- **Job:** hinge for a sprung wheel drive under a mobile robot. It turns with the drive.
- **Fixed side:** a block with two flanged bronze bushes, bore 20.04 mm, 62.9 mm over their flanges.
- **Moving side:** a 16 mm aluminium plate with a Ø20 hole. Its near face stands 7.5 mm from the block's face, or 6.05 mm from the bush flange.
- **Retention:** it must stay in the block and come apart for service. The plate must not work loose.
- **Load:** the tyre runs 94 mm outboard of the bush flange. It presses up with 420 N, and 550 N with the wheel raised, when the spring pushes down with 367 N, 13 mm inboard of the flange. Side force at the floor is up to 240 N, 111 mm below the pin and 182 mm behind it.
- **Motion:** a few degrees, all day, in floor dust.
- **Quantity:** 20 a year.

The wheel hangs well outboard, so bending sizes this pin, not shear. The tyre gives 550 × 0.094 = 52 N·m, the spring 5 and the side force 240 × 0.111 = 27: 84 N·m in the upright plane. The side force also bends the pin in the level plane, by 240 × 0.182 = 44 N·m. Square to each other, the two make √(84² + 44²) = 95 N·m. On Ø19.98 (783 mm³) that is about 121 MPa, which C45 carries easily.

It is turned in one piece with a Ø36 × 6 collar. The stub beyond the collar is 15.5 long in a 16 mm plate. So the washer under the end screw bears on the plate, not on the pin, and draws the collar tight against the other face. That wide clamped face takes the tilting moment, which a loose pin in a Ø20 hole would turn into wear.

The journal is 63.1 long over bushes that measure 62.9. The inner washer tightens against the pin's end and leaves 0.2 mm of float. Both ends are tapped M10, 21 deep, and have 0.5 mm lead-ins to spare the bushes.

The model, in build123d:

```python
"""Pivot pin. z runs outward along its axis from the robot's middle: the block's outer face lies at 237.5, the plate's near face at 245."""

from build123d import *

DOWN = (Align.CENTER, Align.CENTER, Align.MAX)
FLIP = Rot(180, 0, 0)
LEAD = 0.5
SWING_X = 245
SWING_T = 16
CASE_X = SWING_X + SWING_T
PIVOT_D = 20
PIVOT_BLOCK = (60, 44, 45)
PIVOT_COLLAR = (36, 6)
PIVOT_X = SWING_X - PIVOT_COLLAR[1] - 1.5 - PIVOT_BLOCK[0] / 2


def profile(*points, rounds=()):
    """A half section to revolve about Z; rounds: (point, radius) pairs."""
    with BuildSketch() as sketch:
        Polygon(*points, align=None)
        for point, radius in rounds:
            fillet(sketch.vertices().sort_by_distance((*point, 0))[0], radius)
    return Plane.XZ * sketch.sketch


def drill(places, d, depth):
    with Locations(*places):
        Cylinder(d / 2, depth, align=DOWN, mode=Mode.SUBTRACT)


PIVOT_END = PIVOT_X - PIVOT_BLOCK[0] / 2 - 1.6

r, collar, neck, end = PIVOT_D / 2 - 0.01, PIVOT_COLLAR[0] / 2, SWING_X - PIVOT_COLLAR[1], CASE_X - 0.5
with BuildPart() as pin:  # a screw draws its collar against the swing plate
    revolve(profile((0, PIVOT_END), (r - LEAD, PIVOT_END), (r, PIVOT_END + LEAD), (r, neck), (collar, neck), (collar, SWING_X), (r, SWING_X), (r, end - LEAD), (r - LEAD, end), (0, end)), Axis.Z)
    drill([Pos(0, 0, PIVOT_END) * FLIP, Pos(0, 0, end)], 10, 21)

result = pin.part
```
